- Purpose: the deck between two keels in an aircraft cabin. Avionics stand on it and power leads run below.
- Datum: x aft from the cabin's front face, y from the centreline.
- Keel faces at y = ±120, with weld beads at their feet.
- Beams below it cover x = 180–220, 580–620, 760–840 and 1,135–1,215.
- Avionics tray: four M4 points at x = 550 and 850, y = ±70.
- Fuse holder: M4 at x = 970, y = −85.
- Backup battery: M8 at x = 1,075, y = ±72.
- The equipment weighs under 3 kg in all; landings reach 3 g.
- There is no access from below once the cabin is closed.
- Yearly need: two.

Nobody can hold a nut under this deck later, so every fixing needs a captive thread. I choose 12 mm plywood, thick enough for bonded T-nuts. It has five 6 mm holes for M4 and two of 10 mm for M8. The T-nuts' flanges lie underneath, and all of them fall between the beams.

The panel runs from x = 180 to 1,215, flush with the outer edges of the first and last beams, so both ends are supported. It is 228 wide, which leaves 6 mm to each keel for the weld beads. The longest open span is 360 mm. With under 3 kg of equipment, even 3 g adds less than 90 N.

Routing cuts the outline and all holes in one setting, which keeps the tray's four points true to each other. Paint seals the wood.

The model, in build123d:

```python
"""Centre floor."""

from build123d import *

LEFT, RIGHT = SIDES = (-1, 1)
UP = Vector(0, 0, 1)


def corners(x, y):
    return [(i * x, j * y) for i in (-1, 1) for j in (-1, 1)]


PANEL = 12
FLOOR_GAP = 6
CENTRE_FLOOR = (180, 1215)  # the front motors' leads lie under it
FRAME_Y = 140
TUBE = 40
FRAME_IN = FRAME_Y - TUBE / 2
TRAY_X = 700
TRAY_DAMPERS = corners(150, 70)
BACKUP_X = 1075
HOLDER_BOLT = 72
FUSE_AT = (970, -85)
T_NUT_HOLE = {4: 6, 8: 10}
TRAY_NUTS = [(TRAY_X + x, y) for x, y in TRAY_DAMPERS]
HOLDER_HOLES = [(0, side * HOLDER_BOLT) for side in SIDES]
HOLDER_NUTS = [(BACKUP_X + x, y) for x, y in HOLDER_HOLES]


def band(start, end, half):
    return [(start, -half), (end, -half), (end, half), (start, half)]


outline = band(*CENTRE_FLOOR, FRAME_IN - FLOOR_GAP)
thickness = PANEL
holes = {T_NUT_HOLE[4]: TRAY_NUTS + [FUSE_AT], T_NUT_HOLE[8]: HOLDER_NUTS}
windows = ()
corner = 4

with BuildPart() as flat:
    with BuildSketch() as shape:
        Polygon(*outline, align=None)
        for window in windows:
            Polygon(*window, align=None, mode=Mode.SUBTRACT)
        fillet(shape.vertices(), corner)
        for d, centres in (holes or {}).items():
            with Locations(centres):
                Circle(d / 2, mode=Mode.SUBTRACT)
    extrude(amount=thickness, dir=UP)

result = flat.part
```
